Each iris blade of a camera lens needs two of these, one as its pivot and one to be driven by, standing on opposite faces. With six blades a lens and 12,000 lenses a year, that makes 144,000.

The blade is hard spring steel, 0.1 mm thick, with 0.8 mm holes. Take the face that the pin stands on as zero. The part that the pin works in, a round hole for the pivot and a slot for the drive, is 1.45 mm wide. It begins 0.25 to 0.85 mm away, depending on the blade's place in the stack, and the pin may reach no further than 2.3 mm. On the blade's other face only 0.25 mm is free.

The pin turns and slides dry, with at most 0.4 N sideways if one blade sticks. It must stay square to the blade, and fixing it must not buckle the blade.

Fixing a pin in 0.1 mm sheet without bending the sheet calls for a soft rivet. I use C260 brass, cold headed, which suits 144,000 pieces a year.

The working shank is 1.4 mm thick, which gives 0.05 mm of play, and 1.8 mm long. On the blade that lies furthest off it still enters by 1.8 − 0.85 = 0.95 mm. A 0.1 mm chamfer at the tip helps it into the hole.

The shank's end is a shoulder 0.3 mm wide around the 0.8 mm neck. It seats on the blade and keeps the pin square. The neck passes through the blade and is closed to a flat head, 1.6 mm across and 0.2 mm high, which stays inside the 0.25 mm that is free.

CAD program (OpenSCAD, mm):

```openscad
// Blade pin.

$fn = 96;

EDGE = 0.2;
BLADE_T = 0.1;
BLADE_HOLE = 0.8;
BLADE_PIN_D = 1.4;
BLADE_PIN_L = 1.8;
BLADE_HEAD_D = 1.6;
BLADE_HEAD_H = 0.2;

rotate_extrude()
    polygon([
        // head
        [0, -BLADE_T - BLADE_HEAD_H],
        [BLADE_HEAD_D / 2, -BLADE_T - BLADE_HEAD_H],
        [BLADE_HEAD_D / 2, -BLADE_T],
        // neck through the blade
        [BLADE_HOLE / 2, -BLADE_T],
        [BLADE_HOLE / 2, 0],
        // pin with chamfered end
        [BLADE_PIN_D / 2, 0],
        [BLADE_PIN_D / 2, BLADE_PIN_L - EDGE / 2],
        [BLADE_PIN_D / 2 - EDGE / 2, BLADE_PIN_L],
        [0, BLADE_PIN_L]
    ]);
```
